- Visible outer skin of a serving robot's right pillar, with the foot that blends into the base. No screws may show outside.
- Datum: x outward from the robot's middle, y back from the drive axle, z from the floor; s runs up the pillar from z 248. The pillar leans back 7.5°; its front face crosses z 248 at y -45, and it is 95 mm deep.
- Inner cover: face at x 198, stepping out 16 mm over s 143 to 175 and back over s 676 to 708. Its 16 screw seats end 10.5 mm outward of that face, in pairs 53 mm apart about the middle of the pillar's depth, at s 20, 116, 198, 280, 634, 658, 733 and 756; tapping screws 2.9 x 9.5.
- Core, cables and their clips reach 20.8 mm outward of that face. Stay within x 250.
- Foot: M4 threads facing up at x 186: y 100, z 226, and y 152, z 171.
- The base cover's lip hangs at x 211.5 to 213.2, y 53 to 166; spills must stay outside. Only ahead of y 66 may they drain down inside the skin, clear of the deck's edge at x 201 and past the wheel, whose tyre reaches x 217.
- Behind the heel the deck reaches out to x 222, at y 19 to 41, z 168 to 171.
- Seams of 0.5 mm: the base's skirt ends along a line from y -45, z 233 down to y 12, z 158 and level from there back; the rear band starts at y 166, the arch's white top at s 812.5.
- Knocks from chairs.
- 3,000 a year.

This is a long, thin skin with everything fixed from inside, so it is injection moulded in PC-ABS, which takes knocks, and the mould opens sideways. The wall is 2.5 mm. On the pillar its outer face lies 24 mm from the inner cover's face, which clears the cable clips by 0.7 mm.

Sixteen bosses, 5.8 mm across at the tip with 1° of draft, meet the inner cover's seats. Their pilot holes stop 2.7 mm short of the outer face, so no screw shows.

From s 137 down, pillar and foot widen by 1.5°. Two lugs, 14 mm wide and 1.4 mm thick, reach in over the M4 threads; their 5 mm holes allow for moulding scatter. These lie across the mould's opening, so they are drilled afterwards.

From y 66 back, a kerb 2.2 mm thick rises to z 250 just inside the base cover's lip and keeps spills outside it; ahead of it they drain down between deck and skin, but onto the wheel. The groove outside the kerb lies up to 0.3 mm below the skin's edge, where neither mould half can draw out, so it needs a slide that draws upward. Two things must change. Ahead of y 66 the groove's floor sheds spills at x 209, above the tyre: there it must fall outward by 2 mm and end at x 220, 3 mm short of the skin, a gap that the same slide can form. And floor and kerb stop at y 165, 1 mm short of the rear band, so spills drip in: a strip of 2 mm foam on their ends must close that gap. A small rib inside the heel stands 0.3 mm off the deck's edge, which backs it against knocks.

The model, in FreeCAD:

```python
"""Right outer cover, built as the left one and mirrored to -x.

The frame leans with the pillar: y runs back from its front face, and z is the brief's s.
The origin lies at the brief's x 0, y -45, z 248.
"""

import math
import FreeCAD as App
import Part
from FreeCAD import Vector

SIDES = (1, -1)  # the robot's left (+x) and right
WALL = 2.5  # moulded covers
SEAM = 0.5
DRAFT = 1
CLEAR = {3: 3.4, 4: 4.5, 5: 5.5, 6: 6.6}  # clearance holes to ISO 273
PILOT = 2.3  # for thread-forming screws of 2.9
BASE_TOP = 248
KERB_IN = 2.4
KERB_T = 2.2
KERB_TOP = BASE_TOP + 2
BASE_HALF = 225
SIDE_TAPER = 1.5
SLOT_ROOF = 168
KNEE_Z, HEEL_Y, BAND_Z, BAND_Y, BAND_RIM = 233, 12, 158.5, 166, 11.5  # the white foot and rear band
FOOT_KERB_Y = 66  # ahead of this, spills drain down outside the deck, past the wheel
LEAN, PILLAR_Y, PILLAR_D, PILLAR_T = 7.5, -45, 95, 24
PILLAR_IN, JOG, JOG_RUN, JOG_LOW, JOG_HIGH = 198, 16, 32, 141, 678
ARCH_TOP = 884
ARCH_PEAK = 120
SHOULDER = 820
SHOULDER_R = 16
WHITE_SEAM = 812.5
CORE_T = 12
SCREW_ROWS, SCREW_SPAN = (20, 116, 198, 280, 634, 658, 733, 756), 53
DECK_T = 3
DECK_Z = SLOT_ROOF
DECK_TOP = SLOT_ROOF + DECK_T
DECK_HALF = 201
FOOT_LUG_X, FOOT_LUG_W, FOOT_LUG_T, FOOT_LUG_DRAFT, HIGH_LUG_Y, LOW_LUG_Y = 186, 14, 1.4, 0.55, 100, 152  # each white foot has two lugs, screwed down from above
DECK_EAR_X, DECK_EAR_Y = 222, 30  # backs the white foot's heel
FOOT_T = 5
REAR_SPACER = 50
WELL_DEEP = 10.5
PILLAR = App.Placement(Vector(0, PILLAR_Y, BASE_TOP), App.Rotation(Vector(1, 0, 0), -LEAN))


def tan(angle):
    return math.tan(math.radians(angle))


def pillar_middle(z):
    """y of the pillar's middle at a height."""
    return PILLAR_Y + PILLAR_D / 2 / math.cos(math.radians(LEAN)) + (z - BASE_TOP) * tan(LEAN)


def outline(corners, axis, at):
    """A closed wire across the x or y axis; a third number rounds that corner."""
    points = [Vector(at, c[0], c[1]) if axis == "x" else Vector(c[0], at, c[1]) for c in corners]
    pieces = []
    for i, (c, p) in enumerate(zip(corners, points)):
        if len(c) > 2:
            r = c[2]
            back = (points[i - 1] - p).normalize()
            ahead = (points[(i + 1) % len(points)] - p).normalize()
            half = back.getAngle(ahead) / 2
            start = p + back * (r / math.tan(half))
            end = p + ahead * (r / math.tan(half))
            middle = p + (back + ahead).normalize() * (r / math.sin(half) - r)
            pieces.append((start, end, Part.Arc(start, middle, end).toShape()))
        else:
            pieces.append((p, p, None))
    edges = []
    for i, (start, end, arc) in enumerate(pieces):
        edges.append(Part.LineSegment(pieces[i - 1][1], start).toShape())
        if arc:
            edges.append(arc)
    return Part.Wire(edges)


def rounded(w, h, r, y=0):
    """Corners of a rounded rectangle."""
    return [(-w / 2, y - h / 2, r), (w / 2, y - h / 2, r), (w / 2, y + h / 2, r), (-w / 2, y + h / 2, r)]


def prism(corners, axis, start, end):
    """An outline in (y, z) or (x, z), drawn out along the third axis."""
    way = Vector(end - start, 0, 0) if axis == "x" else Vector(0, end - start, 0)
    return Part.Face(outline(corners, axis, start)).extrude(way)


def block(x0, x1, y0, y1, z0, z1):
    return Part.makeBox(x1 - x0, y1 - y0, z1 - z0, Vector(x0, y0, z0))


def rail(out):
    """Corners of a line up the left pillar, out from its inner face, through both joggles."""
    off = out - WALL - CORE_T / 2
    x, shift = PILLAR_IN + out, off * math.tan(math.atan(JOG / JOG_RUN) / 2)
    return [(x, JOG_LOW - shift), (x + JOG, JOG_LOW + JOG_RUN - shift),
            (x + JOG, JOG_HIGH + shift), (x, JOG_HIGH + JOG_RUN + shift)]


def flank(inset):
    """The outer face of the left pillar and shoulder, from under the foot to the peak."""
    x = PILLAR_IN + PILLAR_T - inset
    slope = math.atan2(ARCH_TOP - SHOULDER, PILLAR_IN + PILLAR_T - ARCH_PEAK)
    return [(x + (JOG_LOW + 150) * tan(SIDE_TAPER), -150),
            *[(*c, 20 + way * inset) for c, way in zip(rail(PILLAR_T - inset), (1, -1, -1, 1))],
            (x, SHOULDER - inset * math.tan((math.pi / 2 - slope) / 2), SHOULDER_R - inset),
            (ARCH_PEAK - inset * math.tan(slope / 2), ARCH_TOP - inset, 10 - inset)]


def portal(inset):
    """All that lies within the white outer faces, on the left of the middle."""
    return prism([*flank(inset), (0, ARCH_TOP - inset), (0, -150)], "y", -80, 280)


def inner_face(s):
    """x of the left pillar's inner face, s up the pillar."""
    return PILLAR_IN + JOG * (JOG_LOW + JOG_RUN / 2 < s < JOG_HIGH + JOG_RUN / 2)


def peg(y, s, d, start, end, draft=DRAFT):
    """A drafted round along x: d across at start, growing toward end, both out from the inner face."""
    length = abs(end - start)
    return Part.makeCone(d / 2, d / 2 + length * tan(draft), length,
                         Vector(inner_face(s) + start, y, s), Vector(end - start, 0, 0))


def cover_screws():
    return [(PILLAR_D / 2 + side * SCREW_SPAN / 2, s) for s in SCREW_ROWS for side in SIDES]


def foot_lugs(side):
    """Under each lug of a white foot: the high one lies on a spacer, the low one on the deck."""
    return [Vector(side * FOOT_LUG_X, HIGH_LUG_Y, DECK_TOP + FOOT_T + REAR_SPACER),
            Vector(side * FOOT_LUG_X, LOW_LUG_Y, DECK_TOP + (DECK_HALF - FOOT_LUG_X) * tan(FOOT_LUG_DRAFT))]


def make_left_outer_cover():
    to_pillar = PILLAR.inverse().toMatrix()
    half, high = pillar_middle(BASE_TOP) - PILLAR_Y, 1100
    rear = PILLAR_Y + 2 * half
    side_view = [(pillar_middle(high) - half, high), (PILLAR_Y, BASE_TOP), (PILLAR_Y, KNEE_Z, 25), (HEEL_Y, BAND_Z, 20),
                 (BAND_Y - SEAM, BAND_Z), (BAND_Y - SEAM, BASE_TOP), (rear, BASE_TOP, 14), (pillar_middle(high) + half, high)]
    x = BASE_HALF - BAND_RIM - KERB_IN - KERB_T
    ledge = [(x, BASE_TOP - 0.3), (x, BASE_TOP - 1.8), (BASE_HALF - 1, BASE_TOP - 2), (BASE_HALF - 1, BASE_TOP - 0.1)]

    cover = portal(0).cut(portal(WALL))
    cover = cover.common(prism(side_view, "x", 200, 260).transformed(to_pillar))
    cover = cover.cut(block(190, 270, -100, 300, WHITE_SEAM - SEAM, 900))

    inside = portal(1)
    added = [prism(ledge, "y", rear + 2, BAND_Y - 1).transformed(to_pillar),
             block(x, x + KERB_T, FOOT_KERB_Y, BAND_Y - 1, BASE_TOP - 1, KERB_TOP).transformed(to_pillar)]
    removed = []
    ear = block(DECK_EAR_X + 0.3, 240, DECK_EAR_Y - 8, DECK_EAR_Y + 8, DECK_Z + 0.8, DECK_TOP - 0.8)
    added.append(ear.transformed(to_pillar).common(inside))

    sections = [outline(rounded(FOOT_LUG_W + 2 * out * tan(5), FOOT_LUG_T + 2 * out * tan(FOOT_LUG_DRAFT), 0.3, y=FOOT_LUG_T / 2), "x", out)
                for out in (-FOOT_LUG_W / 2, 50)]
    lug = Part.makeLoft(sections, True, True)
    for place in foot_lugs(1):
        added.append(lug.translated(place).transformed(to_pillar).common(inside))
        hole = Part.makeCylinder((CLEAR[4] + 0.5) / 2, 8, place - Vector(0, 0, 4))
        removed.append(hole.transformed(to_pillar))

    for y, s in cover_screws():
        added.append(peg(y, s, 5.8, WELL_DEEP, PILLAR_T + 5).common(inside))
        removed.append(peg(y, s, PILOT - 0.1, PILLAR_T - WALL - 0.2 + max(JOG_LOW - s, 0) * tan(SIDE_TAPER), WELL_DEEP, 0.6))

    cover = cover.multiFuse(added).removeSplitter()
    return cover.cut(removed)


piece = make_left_outer_cover()

result = piece.mirror(Vector(0, 0, 0), Vector(1, 0, 0))
Part.show(result)
```
